- Needed: the floor that carries a laser source and the electrics inside the bed of a cutting machine.
- It hangs between two cross members, 40 mm wide at the top and 1080 mm between centres, with tops level. The opening is 1660 mm wide. Other parts occupy the front member up to its centre line.
- Lids lie 86.6 mm above the members' tops, on eight posts that stand on the members.
- Contents, about 160 kg with walls and lids: on the left a water-cooled source, 482 x 860 x 140 mm and 55 kg; on the right drives up to 170 mm high, with lines looping above them.
- Each side becomes a sealed compartment, 696 x 966 mm inside, with walls welded on.
- All lines enter from below through four grommets of 84 x 130 mm. The right side needs a fan inlet and an outlet, both 120 mm square, each with a filter lying on the floor. A water leak must drain.
- Three earth leads are screwed to the floor: one from the mains and one from each lid.
- 300 a year, in conductive dust.

A hat section, stiffened by the compartment walls, does the carrying without a frame. Two flanges lie on the cross members, two walls drop 235 mm, and the floor spans between them. From front to rear the floor is plain sheet, and alone it would sag at least 8 mm under the 140 kg of contents, compartment walls and floor. The compartment walls, 313 mm high and welded to it, prevent this, so they go on before the units. This gives 319 mm under the lids, enough for 170 mm drives and the lines above.

The sheet is 3.04 mm DC01, laser cut, with four folds, powder coated once the compartment walls are welded on. The three earth points are masked, as a lug on paint would not earth the pan or the lids. The pan is 1032 mm from wall to wall, 4 mm clear of each member at the top, so it lowers in as a filled unit. The front flange starts 1 mm behind the member's centre line. The studs of the eight lid posts pass through 9 mm holes, and the posts clamp the pan, so it needs no screws of its own.

Units are fixed to press nuts, so no nut has to be held from below. Each air opening is nine slots, 7 mm wide, which guard the fan. A 10 mm hole beside the source lets a leak out. Left open, it would also let conductive dust into a side that must be sealed. So it takes a rubber duckbill valve for a 10 mm hole in 3 mm sheet, pushed in after coating, as the oven would spoil it. The valve's bill hangs below the floor: the weight of the water in it opens it, and it shuts again to dust.

The part in CadQuery (millimetres):

```python
"""Bay pan, drawn where it sits in the machine: x from the middle, y from the machine's front to its rear, z up from the shop floor.

The cross members' tops lie at z = 635, and their centre lines at y = 3400 and 4480.
"""

import math
import cadquery as cq

BOTH = (-1, 1)


def row(count, pitch, middle=0.0):
    return [middle + (k - (count - 1) / 2) * pitch for k in range(count)]


def grid(us, vs):
    return [(u, v) for u in us for v in vs]


PLATE = 3.04  # sheet gauge
BEND = 3.2  # inside radius
CLEAR = {3: 3.4, 4: 4.5, 5: 5.5, 6: 6.6, 8: 9, 10: 11}
CLINCH_HOLE = 6.4
SMALL_CLINCH_HOLE = 5.4
LENGTH = 4640
MIDDLE = LENGTH / 2
BED_TOP = 635
ZONE = 1080
CROSS_Y = row(5, ZONE, MIDDLE)
PORT_Y = 4210
PORT_WIDE = 130
PORT_HIGH = 84
PORT_CORNER = 20
LID_X = 431
LID_POSTS = grid(row(2, 560), (CROSS_Y[3] + 10, CROSS_Y[4]))
PAN_HALF, PAN_Y, PAN_LOW = 740, (CROSS_Y[3] + 24, CROSS_Y[4] - 24), 400
PAN_FLOOR = PAN_LOW + PLATE
DRAIN = (-190, 4300)
ENTRIES = {"Chain": (620, PORT_Y), "Service": (160, 4320), "Source": (-110, 3600), "Water": (-110, 4215)}  # all lines come through the floor
FAN_HOLES = grid(row(2, 105), row(2, 105))
VENTS = ((620, 3560), (430, 4330))  # the fan's inlet, and the outlet
BAY = {  # middle and size of each unit
    "Laser source": ([(-470, 3935)], (482, 860, 140)),
    "Servo drive": (grid(row(3, 110, 220), [3590]), (85, 180, 170)),
    "Z servo drive": ([(430, 3590)], (55, 150, 170)),
    "Motion controller": ([(560, 3800)], (200, 120, 45)),
    "Height controller": ([(330, 3990)], (130, 100, 50)),
    "Safety relay": ([(500, 3990)], (90, 95, 115)),
    "Power supply": ([(110, 3850)], (115, 215, 50)),
    "Main breaker": ([(90, 4160)], (54, 80, 75)),
    "Drive breaker": ([(420, 4160)], (54, 80, 75)),
    "Control breaker": ([(215, 4010), (500, 4160)], (36, 80, 75)),
    "Contactor": ([(200, 4160), (310, 4160)], (56, 77, 86)),
}
BOARD_AT = (300, 3800)
BOARD_HOLES = grid(row(3, 95), row(2, 90))


def on(hosts, points):
    return [(x + u, y + v) for x, y in hosts for u, v in points]


def unit_holes(size):
    return [(0, y) for y in row(2, size[1] + 20)] if size[0] < 300 else grid(row(2, size[0] - 60), row(2, size[1] + 20))


def at(corners):
    """A test for the edges along x that pass through these (y, z) corners."""
    return lambda e: any(math.dist((e.Center().y, e.Center().z), c) < 0.01 for c in corners)


POST_SEATS = [(s * LID_X + x, y) for s in BOTH for x, y in LID_POSTS]
BAY_SCREWS = [p for places, size in BAY.values() for p in on(places, unit_holes(size))]
VENT_SCREWS = on(VENTS, FAN_HOLES)
PAN_EARTHS = grid((-190, 280, 250), [4380])

(front, rear), top = PAN_Y, BED_TOP
under = [(CROSS_Y[3] + 1, top), (front, top), (front, PAN_LOW), (rear, PAN_LOW), (rear, top), (CROSS_Y[4] + 15, top)]
over = [
    (CROSS_Y[3] + 1, top + PLATE),
    (front + PLATE, top + PLATE),
    (front + PLATE, PAN_FLOOR),
    (rear - PLATE, PAN_FLOOR),
    (rear - PLATE, top + PLATE),
    (CROSS_Y[4] + 15, top + PLATE),
]

pan = (
    cq.Workplane("YZ")
    .polyline(under + over[::-1])
    .close()
    .extrude(PAN_HALF, both=True)
    .edges("|X")
    .filter(at([under[1], over[2], over[3], under[4]]))
    .fillet(BEND)
    .edges("|X")
    .filter(at([over[1], under[2], under[3], over[4]]))
    .fillet(BEND + PLATE)
)

pan = (
    pan.copyWorkplane(cq.Workplane("XY", origin=(0, 0, top + PLATE)))
    .pushPoints(POST_SEATS)
    .hole(CLEAR[8], PLATE)
)

pan = (
    pan.copyWorkplane(cq.Workplane("XY", origin=(0, 0, PAN_FLOOR)))
    .pushPoints(BAY_SCREWS + PAN_EARTHS)
    .hole(CLINCH_HOLE, PLATE)
    .pushPoints(on([BOARD_AT], BOARD_HOLES))
    .hole(4.2, PLATE)
    .pushPoints(VENT_SCREWS)
    .hole(SMALL_CLINCH_HOLE, PLATE)
    .pushPoints([DRAIN])
    .hole(10, PLATE)  # a leak at the source runs out here, through a duckbill valve that keeps dust out
)

floor = cq.Workplane("XY", origin=(0, 0, PAN_LOW))
pan = pan.cut(
    floor.pushPoints(list(ENTRIES.values()))
    .rect(PORT_HIGH, PORT_WIDE)
    .extrude(8, both=True)
    .edges("|Z")
    .fillet(PORT_CORNER)
)
for u in row(9, 12):  # guards under the filters
    pan = pan.cut(
        floor.pushPoints(on(VENTS, [(u, 0)]))
        .rect(7, 2 * math.sqrt(56**2 - u**2))
        .extrude(8, both=True)
        .edges("|Z")
        .fillet(3)
    )

result = pan
```
